The last link of a plastic cable chain has to be held to a carriage so that the carriage pulls and pushes the chain. Loads stay below 10 N, but they reverse at every stroke.

The link lies against the underside of a 6 mm plate. It is 24.5 mm wide and 15 mm high, with a pitch of 19 mm. Its cross bar is 14.6 mm long and 1.5 mm thick, lies between sides 19 mm apart, and leaves a 4.4 mm gap to the next one. Taking the middle of that bar as datum, the plate has M3 threads 16 mm to the front, 4 mm to either side along the chain. The plate's edge is only 5 mm behind the datum. A leg stands 22 mm in front of it. The chain's lower run passes more than 50 mm below.

The cables stay in the link while it is fitted. Chips fall here. We build 60 machines a year, with one clamp each.

Friction on a nylon link would creep under a load that reverses, so the clamp holds by shape. It is a block of 6061, 20 × 36 × 20 mm, with a channel that shuts the link in against the plate. The channel is 24.9 mm wide and 15.1 mm deep, so the link is kept but not crushed, and the cables inside stay free.

Two lugs rise 1.5 mm from the channel's floor, one at each end of the cross bar with 0.2 mm of play. One pulls the chain and the other pushes it. Each is 2.5 mm long and fits the 4.4 mm gap between bars.

The plate ends just behind the chain's middle, so both M3 screws go through the thicker front wall. The floor under the link is 4.9 mm thick.

The block is notched, profiled and drilled on the mill, then faced to height and anodised.

CAD program (build123d, mm):

```python
"""Chain clamp. It shuts the last link in under the plate; a lug on each side of the link's cross bar pulls and pushes the chain.

The middle of that bar lies at x = 0, y = 72. x runs along the chain, the front is toward -y, and z = 0 is the plate's underside.
"""

from build123d import *

UP = (0, 0, 1)
SIDES = (-1, 1)
CLEARANCE = {2: 2.4, 3: 3.4, 4: 4.5, 5: 5.5, 6: 6.6, 8: 9}
COUNTERBORE = {3: 6, 4: 7.5, 5: 9.5, 6: 10.5, 8: 14}
LINK_PITCH = 19
LINK_W = 24.5
LINK_H = 15
LINK_GAP = 4.4
CHAIN_Y = 72
CLAMP_L = 20
CLAMP_Y = (52, 88)
CLAMP_SCREWS = [(-4, 56), (4, 56)]
CLAMP_H, CLAMP_DEPTH, CLAMP_LUG_W, CLAMP_LUG_H, CLAMP_PLAY = 20, LINK_H + 0.1, 10, 1.5, 0.2


def toward(at, out, x=None):
    """A place whose z axis points along out."""
    return Plane(at, x_dir=x, z_dir=out).location


def slab(x, y, z, radius=0, along=Axis.Z, mode=Mode.ADD):
    """A block between two x, two y and two z, with its edges along one axis rounded."""
    block = Solid.make_box(*(max(v) - min(v) for v in (x, y, z)), Plane((min(x), min(y), min(z))))
    add(block.fillet(radius, block.edges().filter_by(along)) if radius else block, mode=mode)


def pocket(x, y, z, radius=0, along=Axis.Z):
    slab(x, y, z, radius, along, Mode.SUBTRACT)


def about(width, middle=0):
    return (middle - width / 2, middle + width / 2)


def drilled(points, out, d, depth, lead=0):
    """Holes into a face that looks along out; lead chamfers their mouths."""
    below = (Align.CENTER, Align.CENTER, Align.MAX)
    with Locations(*[toward(p, out) for p in points]):
        Cylinder(d / 2, depth, align=below, mode=Mode.SUBTRACT)
        if lead:
            Cone(d / 2, d / 2 + lead, lead, align=below, mode=Mode.SUBTRACT)


def screw_holes(points, out, d, depth, sunk=0):
    drilled(points, out, CLEARANCE[d], depth)
    if sunk:
        drilled(points, out, COUNTERBORE[d], sunk)


with BuildPart() as clamp:
    slab(about(CLAMP_L), CLAMP_Y, (-CLAMP_H, 0))
    pocket(about(CLAMP_L), about(LINK_W + 2 * CLAMP_PLAY, CHAIN_Y), (-CLAMP_DEPTH, 0))
    for s in SIDES:
        slab((s * ((LINK_PITCH - LINK_GAP) / 2 + CLAMP_PLAY), s * CLAMP_L / 2), about(CLAMP_LUG_W, CHAIN_Y), (-CLAMP_DEPTH, CLAMP_LUG_H - CLAMP_DEPTH))
    screw_holes(CLAMP_SCREWS, UP, 3, CLAMP_H)

result = clamp.part
```
